An overhead track hangs from the roof on seven hangers. We need the piece that joins each hanger to the roof: 700 a year.

Take the middle of the roof's hole pattern as datum. The roof face has four M12 holes, 160 mm apart across the track and 76 mm apart along it. The hanger itself is an upright steel plate, 12 mm thick, standing across the track. Its top edge, 190 mm long and centred on the datum, meets your part from below.

The rail pulls down with up to 2.2 kN, 45 mm to one side of the datum. When a carrier runs into the end of the track, each hanger is also pushed along the track with 1.6 kN, acting 330 mm below your part. The hall is dry but dusty.

The strike along the track governs. It brings 1,600 N × 330 mm = 528 N m, which the two bolt rows, 76 mm apart, take with 6.9 kN a row. The rail's pull of 2.2 kN adds 1.1 kN to each row, so the row that the strike pulls on holds 8.0 kN. From the hanger's face to a row is 32 mm, so the plate sees 258 N m. Over its full 210 mm width and 12 mm thickness that is 51 MPa, comfortable for S235.

A flat S235 plate, laser cut, welds straight onto the hanger and is coated with it. It measures 210 × 120. That leaves 10 mm beyond each end of the hanger's edge for the weld to run round, and at least 22 mm from a hole's centre to the plate's edge. The holes are 13.5 mm, so the hangers can be lined up before the bolts are tightened. The corners are rounded to 10.

The part in CadQuery (millimetres):

```python
"""Hanger cap. x runs across the track; z = 0 is the underside, on the hanger, 12 mm below the datum in the roof's face."""

import cadquery as cq

CLEAR = {3: 3.4, 4: 4.5, 5: 5.5, 6: 6.6, 8: 9, 10: 11, 12: 13.5, 14: 15.5}  # ISO 273 clearance holes
HANGER_CAP = (210, 120, 12)
HANGER_CAP_HOLES = (160, 76)


def make_hanger_cap():
    return (
        cq.Workplane("XY")
        .box(*HANGER_CAP, centered=(True, True, False))
        .edges("|Z")
        .fillet(10)
        .faces(">Z")
        .workplane(origin=(0, 0, 0))
        .rarray(*HANGER_CAP_HOLES, 2, 2)
        .hole(CLEAR[12])
    )


result = make_hanger_cap()
```
